Heat-sink half of the shell of a plug-in optical module. Datum: x from the centre plane, y back from the nose's front, z up from the nose's underside; mm.

- Other half: meets it at z 6.4. Its groove, 0.8 wide and 1.1 deep, holds a conductive gasket 0.75 high. It runs at x ±8.1 from y 57.4 to 39.55, at ±4.55 to y 16.5, then across.
- Cage: 18.35 wide, underside at z 2.7, tip at y 69.6, stop face at y 65.4. Flaps catch at y 35.8 and share 125 N with the other half.
- Fibre plug: mouth 12.7 wide, floor at z 0.65. Behind it sits a port insert, 13.34 wide at y 2.3 to 3.4, then 11.9 to y 13.05. Its force of 11.8 N arrives at y 14.9, round a ribbon 3.2 wide.
- Circuit board: underside at z 7.95, free for support beyond x ±6.25.
- Release strips: inner faces at x ±8.75, diving from y 29 to ±7.89 at y 35.8; z 4.15 to 9.75, sliding 2.3 forward along y. From y 35.1 they narrow to tips at z 5.85 to 8.05, which rise again as ramps that lift the flaps, then hook inward at y 37.9 to 38.3 as far as x ±5.7. The hooks' ears, at x ±5.7 to ±7.1, fill z 5.15 to 8.75.
- Release handle: a bail, pivoted at y 2.5, z 10.3. At rest its bar fills y 0.8 to 3, z 0 to 0.45, and its rear edge lies against this part. It swings 60° forward and opens until its tabs, at x ±8.3, meet a slope from (y 1.8, z 5.5) to (y 2.4, z 4.5), with 34 N each.
- M1.6 screws at x ±7.3, y 11.2 and 59.
- Case 0 to 70 °C; carries 1.5 W to the cage. 200,000 a year.

The part must conduct heat and current, take point loads and hold many small faces in place. At this volume that means hot-chamber zinc die casting, plated with copper and nickel so that the joint conducts.

Every hollow and side recess opens toward the seam or the underside, so the die needs no slides. Under the circuit board the floor is 0.9 mm thick. Between y 9 and 26 the recess floors stand at x 8.65, 0.1 clear of the sliding strips.

A tongue 0.6 wide and 0.5 high enters the groove with 0.1 on each side. It leaves 0.6 for the gasket, a 20% squeeze.

The plug's force meets a bulkhead about 2.6 thick at its sides, with a passage 3.8 wide for the ribbon. Four ledges rise past the seam to carry the board. Solid lugs at the nose present the slope that stops the handle.

The screw holes are drilled and tapped after casting: the front pair blind, with 4.7 of thread, the rear pair through.

The model, in CadQuery:

```python
"""Base."""

from math import cos, radians, sin
import cadquery as cq

HALF_W, LENGTH, BODY_H = 18.35 / 2, 69.6, 8.5
BODY_Z, SEAM_Z = 2.7, 6.4
TOP_Z = BODY_Z + BODY_H
STOP_Y = LENGTH - 4.2
SHOULDER_Y = STOP_Y - 29.6
STOP_X, STOP_Z = 8, BODY_Z + 1.5  # recess for the cage's stop tab
WALL_END, TAIL_Z, TAIL_WINDOW = 61.4, 5.1, ((4.8, 6.6), (66, 67.9))
DRAFT, CORE_DRAFT, EDGE = 0.5, 2, 0.2
BASE_PARTING = BODY_Z + 0.25
NOSE_X = 7.5
NOSE_END = 16.4
CHIN_Y, LEDGE_Z, LEDGE_END = 3, 2.5, 7.3
MOUTH_X = 6.8
MOUTH_FLOOR = 0.65
RIB_X, RIB_Y = 6.35, 1.2  # ribs in the mouth, which hold the receptacle
CHIN = [(0, BASE_PARTING), (2.3, MOUTH_FLOOR)]  # the bail's bar swings past this slope
NAIL_X, NAIL_Y = 4.5, 4.8  # notch for a fingernail behind the bail's bar
RECESS_Z = (4, 9.9)
RECESS = [(NOSE_X, (0, 9.5)), (8.65, (8.9, 26)), (7.85, (25.5, SHOULDER_Y + 1))]
TIP_POCKET_Z, TIP_POCKET_END = (5.7, 8.2), 38.6
SHOULDER_X, LEAD_OUT = 8.8, 1.8  # the shoulders stand lower than the ramps' crests, and a slope leads the cage's flaps out
FLOOR_Z = 3.6
BAY_X, BAY_Y, KEEPER_BAY_X = 6.03, 9.8, 5.2
BULKHEAD, REAR_WALL = (14.9, 17.5), 60.4
FRONT_ROOM_X, REAR_ROOM_X, REAR_ROOM_Y = 3.55, 7.1, (40.55, 57.6)
BOSS_X = 5.7
PIN_ROOM_X = 3
PASSAGE_X = 1.9
SIDE_ROOM = ((5.55, 7.15), (BULKHEAD[1], 28.7))
SEAT_X, SEATS_Y = 6.25, ((41.2, 44), (55.4, 57.1))  # the board lies on these ledges of the base
SEAM_PATH = [(8.1, 57.4), (8.1, 39.55), (4.55, 39.55), (4.55, 16.5)]
SEAM_R = 0.9
TONGUE_W = 0.6
TONGUE_H = 0.5
SEAM_END_PLAY = 0.2
SCREW_X, FRONT_SCREW_Y, REAR_SCREW_Y = 7.3, 11.2, 59
SCREW_D = 1.6
SCREW_PITCH = 0.35
TAP_DEPTH = 4.7
DRILL_DEPTH = 5.3
BAR_Y = (0.8, CHIN_Y)  # at rest the bar's rear edge lies on the base
PIVOT_Y, PIVOT_Z, FINGER_Y = 2.5, 10.3, (5, 6.1)
SWING = 60
TOOTH_Y = 4.7
TOOTH_Z = (PIVOT_Z - 1.2, PIVOT_Z)
TAB_Y = FINGER_Y[1] + 0.2
TAB_Z = (7.3, 8.5)
LUG_X = 8.55


def swung(y, z):
    """Where a point of the bail lies when it is open."""
    along, up, angle = y - PIVOT_Y, z - PIVOT_Z, radians(SWING)
    return PIVOT_Y + along * cos(angle) + up * sin(angle), PIVOT_Z - along * sin(angle) + up * cos(angle)


STROKE = TOOTH_Y - swung(TOOTH_Y, TOOTH_Z[0])[0]
LUG_TOP, LUG_HEEL = swung(TAB_Y, TAB_Z[0]), swung(TAB_Y + 1.2, TAB_Z[0])
LUG = [(BAR_Y[0], BASE_PARTING), (LUG_HEEL[0] + 0.05, BASE_PARTING), LUG_HEEL, LUG_TOP, (BAR_Y[0] + 0.05, LUG_TOP[1])]
SLIDER_T = 0.4
HOOK_Y = 38.1
EAR_Z = (5.15, 8.75)
TRAVEL = STROKE + 0.15
SPRING_D = 1.4
SPRING_X = 6.35
SPRING_END = HOOK_Y - SLIDER_T / 2
TROUGH = SPRING_D / 2 + 0.1
PORT_Z = 4.5
PORT_H = 5.1
KEY_W = 3.1
KEY_H = 0.7
FACE_Y = 2.3
CATCH_Y = 2.3
PORT_END = 11.1
END_DRAFT = 0.07  # what the receptacle's draft takes off each face at its rear end
FERRULE_Y = CATCH_Y + 8.3
FERRULE_L = 4
FERRULE_PLAY = 0.05
COLLAR_L = 1.5
RECEPTACLE_END = FERRULE_Y + FERRULE_L - COLLAR_L - FERRULE_PLAY  # the collar's forward stop
BOARD_T = 1
BOARD_Z = (TOP_Z - 2.25 - BOARD_T, TOP_Z - 2.25)


def pad(u, v, w, radius=0, taper=DRAFT, edge=0):
    """A drafted boss or pocket over v, widest at w[0]. u is a half width, or (from, to) for one on each side."""
    u0, u1 = u if isinstance(u, tuple) else (-u, u)
    profile = cq.Sketch().rect(u1 - u0, v[1] - v[0])
    if radius:
        profile = profile.vertices().fillet(radius)
    solid = (
        cq.Workplane("XY", origin=((u0 + u1) / 2, (v[0] + v[1]) / 2, w[0]))
        .placeSketch(profile)
        .extrude(w[1] - w[0], taper=taper)
    )
    if edge:
        solid = solid.faces(">Z" if w[1] > w[0] else "<Z").edges().fillet(edge)
    return solid.mirror("YZ", union=True) if isinstance(u, tuple) else solid


def core(u, v, w, radius=0.6, edge=0.35):
    """A cored pocket in a casting."""
    return pad(u, v, w, radius, CORE_DRAFT, edge)


def screw_places(y):
    return [(side * SCREW_X, y) for side in (-1, 1)]


def seam(width, height, short=0):
    """The seam's tongue: along both walls and across the bulkhead."""
    (wall_x, end), (_, step_y), _, (front_x, front_y) = SEAM_PATH
    end, h, r = end - short, width / 2, SEAM_R
    return (
        cq.Workplane("XY", origin=(0, 0, SEAM_Z))
        .moveTo(0, front_y - h)
        .lineTo(front_x - r, front_y - h)
        .tangentArcPoint((front_x + h, front_y + r), relative=False)
        .lineTo(front_x + h, step_y - r)
        .tangentArcPoint((front_x + r, step_y - h), relative=False)
        .lineTo(wall_x - r, step_y - h)
        .tangentArcPoint((wall_x + h, step_y + r), relative=False)
        .lineTo(wall_x + h, end)
        .lineTo(wall_x - h, end)
        .lineTo(wall_x - h, step_y + r)
        .tangentArcPoint((wall_x - r, step_y + h), relative=False)
        .lineTo(front_x + r, step_y + h)
        .tangentArcPoint((front_x - h, step_y - r), relative=False)
        .lineTo(front_x - h, front_y + r)
        .tangentArcPoint((front_x - r, front_y + h), relative=False)
        .lineTo(0, front_y + h)
        .close()
        .extrude(height)
        .mirror("YZ", union=True)
    )


def mouth(body, z):
    """Cuts one shell's half of the mouth and of the bays for the receptacle, which sits between ribs and shoulders, and the keeper."""
    for half_width, span in ((MOUTH_X, (-1, RIB_Y)), (RIB_X, (-1, FACE_Y + 1)), (MOUTH_X, (FACE_Y - 0.05, BAY_Y)),
                             (BAY_X, (BAY_Y - 1, RECEPTACLE_END + 0.05)), (KEEPER_BAY_X, (RECEPTACLE_END - 1, BULKHEAD[0] + 0.04))):
        body = body.cut(pad(half_width, span, (SEAM_Z, z)))
    return body


def latch_room(body, recess_z, pocket_z, ear_z):
    """Cuts one shell's half of the shoulders' slopes, the tips' pockets and the ears' channels."""
    slopes = (
        cq.Workplane("XY", origin=(0, 0, SEAM_Z))
        .polyline([(SHOULDER_X, SHOULDER_Y - 0.1), (SHOULDER_X, SHOULDER_Y), (HALF_W, SHOULDER_Y + LEAD_OUT),
                   (HALF_W, SHOULDER_Y - 0.1)])
        .close()
        .extrude(recess_z - SEAM_Z)
        .mirror("YZ", union=True)
    )
    span = (SPRING_END - TRAVEL - 0.3, TIP_POCKET_END)
    return (
        body.cut(slopes)
        .cut(pad((SPRING_X, HALF_W + 1), span, (SEAM_Z, pocket_z)))
        .cut(pad((SPRING_X - TROUGH, SPRING_X + TROUGH), span, (SEAM_Z, ear_z)))
    )


def base_casting():
    z = BASE_PARTING
    # Nose block, floor, tail and walls, drafted both ways from the parting
    body = (
        pad(HALF_W, (CHIN_Y, NOSE_END), (z, 0), EDGE + 0.1, edge=EDGE)
        .union(pad(HALF_W, (NOSE_END - 1, LENGTH), (z, BODY_Z), EDGE + 0.1, edge=EDGE))
        .union(pad(HALF_W, (LEDGE_END, WALL_END), (z, RECESS_Z[0])))
        .cut(pad(HALF_W + 1, (0, LEDGE_END), (z, LEDGE_Z), taper=0))
        .union(pad(HALF_W, (WALL_END - 1, LENGTH), (z, TAIL_Z), EDGE + 0.1, edge=EDGE))
        .union(pad(HALF_W, (SHOULDER_Y, WALL_END), (z, SEAM_Z)))
    )
    for half_width, span in RECESS:
        body = body.union(pad(half_width, span, (z, SEAM_Z)))
    chin = (
        cq.Workplane("YZ")
        .polyline([*CHIN, (LEDGE_END + 1, MOUTH_FLOOR), (LEDGE_END + 1, z)])
        .close()
        .extrude(NOSE_X, both=True)
    )
    body = body.union(chin)
    # Lugs that stop the bail, tongue
    lugs = cq.Workplane("YZ").polyline(LUG).close().extrude(LUG_X, both=True)
    body = body.union(lugs).union(seam(TONGUE_W, TONGUE_H, SEAM_END_PLAY))
    # Mouth, a seat for the receptacle's drafted end, nail notch, ribbon passage, rooms
    body = mouth(body, MOUTH_FLOOR)
    body = body.union(pad(KEEPER_BAY_X, (PORT_END, RECEPTACLE_END - 0.2), (MOUTH_FLOOR, MOUTH_FLOOR + END_DRAFT)))
    # Behind the flange the key slot's floor is too thin to mould in the receptacle, so it is a rib of the base
    body = body.union(pad(KEY_W / 2 - 0.1, (NAIL_Y + 0.05, RECEPTACLE_END - 0.2), (MOUTH_FLOOR, PORT_Z - PORT_H / 2 - KEY_H)))
    body = (
        body.cut(core(NAIL_X, (CHIN_Y - 1, NAIL_Y), (0, MOUTH_FLOOR), edge=0))
        .cut(core(PIN_ROOM_X, (BULKHEAD[0] - 1, BULKHEAD[0] + 0.9), (SEAM_Z, FLOOR_Z), 0.4, 0))
        .cut(core(PASSAGE_X, (BULKHEAD[0] - 1, BULKHEAD[1] + 1), (SEAM_Z + TONGUE_H, FLOOR_Z), edge=0))
    )
    for across, along in (SIDE_ROOM, (FRONT_ROOM_X, (BULKHEAD[1], REAR_ROOM_Y[0] + 1)), (REAR_ROOM_X, REAR_ROOM_Y),
                          (BOSS_X, (REAR_ROOM_Y[1] - 1, REAR_WALL))):
        body = body.cut(core(across, along, (SEAM_Z, FLOOR_Z)))
    body = latch_room(body, RECESS_Z[0], TIP_POCKET_Z[0], EAR_Z[0] - 0.2)
    # Board ledges, rear wall
    for start, end in SEATS_Y:
        body = body.union(pad((SEAT_X - 0.05, REAR_ROOM_X + 0.3), (start - 0.05, end + 0.05), (FLOOR_Z, SEAM_Z)))
        body = body.union(pad((SEAT_X, REAR_ROOM_X - 0.15), (start, end), (SEAM_Z, BOARD_Z[0])))
    body = body.union(pad(BOSS_X - 0.15, (REAR_WALL, WALL_END - 0.05), (SEAM_Z, BOARD_Z[0] - 0.2)))
    # Stop recess and the two windows in the tail
    return (
        body.cut(core(STOP_X, (STOP_Y, LENGTH + 1), (BODY_Z, STOP_Z), edge=0))
        .cut(core(*TAIL_WINDOW, (TAIL_Z, STOP_Z), 0.2, 0))
    )


result = (
    base_casting()
    .copyWorkplane(cq.Workplane("XY", origin=(0, 0, SEAM_Z)))
    .pushPoints(screw_places(FRONT_SCREW_Y))
    .hole(SCREW_D, TAP_DEPTH)
    .pushPoints(screw_places(FRONT_SCREW_Y))
    .hole(SCREW_D - SCREW_PITCH, DRILL_DEPTH)
    .pushPoints(screw_places(REAR_SCREW_Y))
    .hole(SCREW_D)
)
```
